- Pivot for the drive pawl that pushes a breaker's charging shaft round. It stands out from one face of a gear.
- Datum: that gear face. The gear is 12 mm thick, with an 8 mm bore for the pin.
- The pawl lies against the face, 6 mm thick with a 10 mm bore. It rocks up to 22° and must not come off.
- Outside the pawl a torsion spring of 0.8 mm wire, 13.2 mm inside, needs a core and must not slip off.
- A fixed plate passes 13 mm from the gear face.
- The pawl pushes with 3.05 kN at the middle of its thickness; 10,000 charging cycles.
- Grease, -25 to +40 °C, 1,500 pins a year.

One turned pin does three jobs in steps: seat, pivot and spring core. The shank is 8.03 mm, a press fit, and 11 mm long, so it stays inside the gear. The pivot is 9.96 mm and 6.4 mm long, which leaves the pawl 0.4 mm of play.

The load acts about 3.2 mm from the gear face. It bends the shank with 9.8 N m, or about 190 MPa, and presses on the pivot. The undercut beside the head takes 1.3 mm of the pawl's 6 mm, and the chamfer at the gear end of its bore 0.3 mm, so the pressure is 3,050 / (10 × 4.4) = 69 MPa. The pawl pushes without rocking and rocks only unloaded, 10,000 times each. Against wear from both, the pin is 16MnCr5, case-hardened and ground, with an undercut where the wheel runs out.

A 12 mm head keeps the pawl on and fills the spring's coils. Its 16 mm rim is larger than the spring's 13.2 mm bore. In all, the pin stands out 12.4 mm and clears the plate.

CAD program (OpenSCAD, mm):

```openscad
// Pawl pin.

$fn = 96;

RUN = 0.04;  // off a journal
PRESS = 0.03;  // on a pressed seat
END_PLAY = 0.2;
EDGE = 0.3;  // chamfers on the pin's ends
UNDERCUT = [0.2, 1.5];  // depth and width, where the grinding wheel runs out at a shoulder
SHOULDER_R = 0.5;
PAWL_T = 6;
PAWL_PIN = 10;
// of its pin; the rim keeps the spring on the head
PAWL_SEAT = [8, 11];
PAWL_HEAD = [12, 5];
PAWL_RIM = [2, 1];

d = PAWL_PIN;
pawl = PAWL_T;
shank = PAWL_SEAT;
head = PAWL_HEAD;

journal = pawl + 2 * END_PLAY;
rim = journal + head[1];
end = rim + PAWL_RIM[1];

shank_r = (shank[0] + PRESS) / 2;
journal_r = (d - RUN) / 2;
undercut_r = d / 2 - UNDERCUT[0];
head_r = head[0] / 2;
rim_r = head_r + PAWL_RIM[0];

// Half the section of the pin; a point is its radius and its place along the axis.
module section() {
    polygon(concat(
        [
            [0, -shank[1]],
            [shank_r - EDGE, -shank[1]],
            [shank_r, -shank[1] + EDGE],
            [shank_r, 0],
            [journal_r, 0],
            [journal_r, journal - UNDERCUT[1]],
            [undercut_r, journal - UNDERCUT[1]],
            [undercut_r, journal],
            [head_r, journal]
        ],
        // the fillet between the head and its rim
        [for (a = [180:-7.5:90])
            [head_r + SHOULDER_R * (1 + cos(a)), rim - SHOULDER_R * (1 - sin(a))]],
        [
            [rim_r, rim],
            [rim_r, end - EDGE],
            [rim_r - EDGE, end],
            [0, end]
        ]
    ));
}

rotate([0, 90, 0])
    rotate_extrude()
        section();
```
